This is the top plate of the box beam inside each rubber track of a 4 t underwater crawler, 5.4 t when loaded. Measure from the beam's front end and its centreline. The beam is 2,490 long, and its two side plates have their outer faces 124 apart.

Two carrier rollers for the belt's upper run stand on the plate, at 740 and 1,730. Each has two end blocks, 120 long and 25 thick, held by four M10 bolts on 94 along by 172 across, with nuts underneath. Each roller carries about 30 kg of belt. Square 40 mm tubes cross the top at 380, 880, 1,380, 1,880 and 2,380 and are welded to it. At the front, an idler 40 wide moves back into the beam when the belt is slackened; at this plate's height its rim comes 37 in. Silt and brackish water all round. We need 24 a year.

The roller bolts decide the outline. They sit 172 apart, outside a box that is only 124 wide. Making the whole plate wide enough would add about 11 kg a beam and a ledge for silt. So the plate is 124 wide and broadens to 205 only at the two rollers, over 134 mm each. The bolt axes then lie 24 outside the side plates, which leaves room for an M10 nut and a socket.

It is laser-cut from 8 mm S355, since pads, eight 11 mm holes and the front notch then come in one cut, and the steel matches the box that it is welded into.

The notch lets the idler in: 48 wide, so 4 clear on each side, and 53 deep against the 37 that the rim needs. Its inner corners are rounded to 6, so that no sharp corner starts a crack. The eight inner corners where the pads meet the 124 wide strip are rounded to 10, since the beam bends more there than at its front end, and a sharp corner would be the likelier place for a crack.

The part in CadQuery (millimetres):

```python
"""Track beam top.

The origin is the middle of the plate, 1,245 behind the beam's front end, which lies toward -x.
IDLER_X, BEAM_X and CARRIERS_X count from a point 380 behind that end.
"""

import cadquery as cq

SIDES = (-1, 1)
WHEEL_R, IDLER_X = 195, -630
BEAM_X = (-380, 2110)
BEAM_INSIDE = (108, 90)
BEAM_T = 8
BEAM_LENGTH, BEAM_MID, BEAM_HALF = BEAM_X[1] - BEAM_X[0], sum(BEAM_X) / 2, BEAM_INSIDE[0] / 2 + BEAM_T
CARRIER_ROLLER = dict(tread=100, waist=40, shaft=25, neck=44, ear=15, bolt=10)  # diameters; the end blocks' neck, ear and bolt
CARRIERS_X = (360, 1350)
ROLLER_LENGTH = 140
BLOCK, BLOCK_BOLTS = (120, 25), 94  # length, thickness
SEAT_ROOT_R = 10  # of the inner corners where the roller seats meet the strip
IDLER_T = 40
RETRACTION = 100  # of the idler with the grease let out: 200 of slack, of which the belt's ribs need 80 to pass it
END_PLAY = 0.5
BUSH_FLANGE = 3
HEX = {6: (10, 4, 5.2, 6.6, 1), 8: (13, 5.3, 6.8, 9, 1.25), 10: (16, 6.4, 8.4, 11, 1.5), 12: (18, 7.5, 10.8, 13.5, 1.75), 16: (24, 10, 14.8, 17.5, 2), 20: (30, 12.5, 18, 22, 2.5)}
CLEAR = {d: row[3] for d, row in HEX.items()}


def corners(x, y):
    return [(a * x / 2, b * y / 2) for a in SIDES for b in SIDES]


def idler_notch():
    """The room for the retracted idler."""
    length = 2 * (IDLER_X + WHEEL_R + RETRACTION + 8 - BEAM_X[0])
    return (
        cq.Workplane("XY")
        .box(length, IDLER_T + 8, 2 * BEAM_T)
        .edges("|Z")
        .fillet(6)
        .translate((-BEAM_LENGTH / 2, 0, 0))
    )


BLOCK_FACE = ROLLER_LENGTH / 2 + BUSH_FLANGE + END_PLAY
BLOCK_SPOTS = corners(BLOCK_BOLTS, 2 * BLOCK_FACE + BLOCK[1])


def roller_seats(places):
    """The wider plate under the rollers' end blocks."""
    return (
        cq.Workplane("XY")
        .pushPoints([(x - BEAM_MID, 0) for x in places])
        .box(BLOCK[0] + 14, 2 * (BLOCK_FACE + BLOCK[1]) + 8, BEAM_T)
        .edges("|Z")
        .fillet(10)
    )


top = (
    cq.Workplane("XY")
    .box(BEAM_LENGTH, 2 * BEAM_HALF, BEAM_T)
    .union(roller_seats(CARRIERS_X))
    .cut(idler_notch())
)

# The upright edges on the strip's sides, but for those at its ends
top = (
    top.edges("|Z")
    .filter(lambda e: abs(abs(e.Center().y) - BEAM_HALF) < 1 and abs(e.Center().x) < BEAM_LENGTH / 2 - 1)
    .fillet(SEAT_ROOT_R)
)

result = (
    top.faces(">Z")
    .workplane(origin=(0, 0, 0))
    .pushPoints([(x - BEAM_MID + dx, dy) for x in CARRIERS_X for dx, dy in BLOCK_SPOTS])
    .hole(CLEAR[CARRIER_ROLLER["bolt"]])
)
```
